- Floor of a through-wall air conditioner; 2,000 a year.
- Datum: middle of the indoor face's lower edge; x across, y outdoors, z up.
- Two side walls are joined to it. Their inner faces lie at x ±396.5; at front and rear their folded lips fill the space beyond x ±373.
- Front and rear panels seal on it, on planes y 3.5 and y 476.8, with foam from z 4 to 18. Their M4 screws enter standoffs (hole 7.1) at x 0 and ±302, z 11.
- A 16 mm drain outlet passes the right wall at y 408, z 24. 
- A compressor bed and two posts are joined to the floor.
- The whole unit, up to 230 kg, slides over a wall sill on it.
- Rain can blow in from the rear. Air from -30 to +55 °C.

The base has to be a flat skid, a joint for the walls and a sealing face, so one folded tray does all three. It is 1.5 mm galvanised steel, laser cut and bent, then powder coated with the welded shell.

The underside is flat, so nothing catches on the sill. Front and rear rims stand 28 high, which carries the foam up to z 18 with room to spare. They end at x ±372.5, just inside the walls' lips. The rear rim has a 22 return that stiffens its edge.

The side flanges are 42 high, so that the drain outlet's 16.5 hole, which reaches z 32, has metal all round it. Each flange ends at least 3.5 inside the rims' outer faces, clear of their bends, so that the folds don't tear. This leaves a slot of about 2 by 24 in the floor at each corner. Polyurethane sealant fills it after coating; otherwise outdoor air and rain would reach the room through the front ones.

Eight 10 mm holes in the rear half of the floor let blown-in rain run out.

The model, in FreeCAD:

```python
"""Base."""

import math
import FreeCAD as App
import Part
from FreeCAD import Vector

T = 1.5
T_HEAVY = 2
T_REAR = 1.2
RELIEF = 2 * T + 0.5  # a flange ends this far short of a crossing fold
TAB = 22  # the rear rim's return
WIDTH = 800
DEPTH = 480
SEAL_GAP = 2
SEAL_STOP = 7.1
X_SHELL = WIDTH / 2 - T_HEAVY
X_IN = X_SHELL - T
Y_FRONT, Y_REAR = T + SEAL_GAP, DEPTH - T_REAR - SEAL_GAP
X_OPEN = X_SHELL - 25  # edge of the sides' lips
X_CROSS = X_OPEN - 0.5
CROSS_SCREWS = (-302, 0, 302)
ROW_IN = 11
Z_LOW_ROW = ROW_IN
BASE_RIM, BASE_SIDE = 28, 42
RAIN_DRAIN, RAIN_DRAINS = 10, [(x, y) for x in (-300, -100, 100, 300) for y in (270, 430)]
SPIGOT = 16
Y_DRAIN_OUT, Z_DRAIN_OUT = 408, 24


def at_x(x):
    """Sketches lie in y and z."""
    return App.Placement(Vector(x, 0, 0), App.Rotation(Vector(1, 1, 1), 120))


def at_y(y):
    """Sketches lie in x and z."""
    return App.Placement(Vector(0, y, 0), App.Rotation(Vector(1, 0, 0), 90))


def bent_line(points, radius):
    """Straights through the points, with an arc at each corner."""
    edges, last = [], points[0]
    for a, b, c in zip(points, points[1:], points[2:]):
        back, on = (a - b).normalize(), (c - b).normalize()
        half = back.getAngle(on) / 2
        start, end = b + back * (radius / math.tan(half)), b + on * (radius / math.tan(half))
        crown = b + (back + on).normalize() * (radius / math.sin(half) - radius)
        edges += [Part.LineSegment(last, start).toShape(), Part.Arc(start, crown, end).toShape()]
        last = end
    return [*edges, Part.LineSegment(last, points[-1]).toShape()]


def folded(plane, points):
    """Section of a folded sheet: the points follow the outer face, and the metal lies to their left."""
    near = [Vector(*p) for p in points]
    ways = [(b - a).normalize() for a, b in zip(near, near[1:])]
    lefts = [Vector(-w.y, w.x, 0) for w in (ways[0], *ways, ways[-1])]
    far = [p + (a + b) * (T / (1 + a.dot(b))) for p, a, b in zip(near, lefts, lefts[1:])]
    edges = bent_line(near, 2 * T) + bent_line(far, T)
    edges += [Part.LineSegment(near[i], far[i]).toShape() for i in (0, -1)]
    section = Part.Face(Part.Wire(Part.sortEdges(edges)[0]))
    section.Placement = plane
    return section


cross = folded(at_x(-X_CROSS), [(Y_FRONT, BASE_RIM), (Y_FRONT, 0), (Y_REAR, 0), (Y_REAR, BASE_RIM), (Y_REAR - TAB, BASE_RIM)])
cross = cross.extrude(Vector(2 * X_CROSS, 0, 0))
sides = folded(at_y(Y_FRONT + RELIEF), [(-X_IN, BASE_SIDE), (-X_IN, 0), (X_IN, 0), (X_IN, BASE_SIDE)])
sides = sides.extrude(Vector(0, DEPTH - 2 * (Y_FRONT + RELIEF), 0))
base = cross.fuse(sides).removeSplitter()

holes = [Part.makeCylinder(SEAL_STOP / 2, DEPTH, Vector(x, 0, Z_LOW_ROW), Vector(0, 1, 0)) for x in CROSS_SCREWS]
holes.append(Part.makeCylinder((SPIGOT + 0.5) / 2, T, Vector(X_IN - T, Y_DRAIN_OUT, Z_DRAIN_OUT), Vector(1, 0, 0)))
holes += [Part.makeCylinder(RAIN_DRAIN / 2, T, Vector(x, y, 0)) for x, y in RAIN_DRAINS]

result = base.cut(holes)
Part.show(result)
```
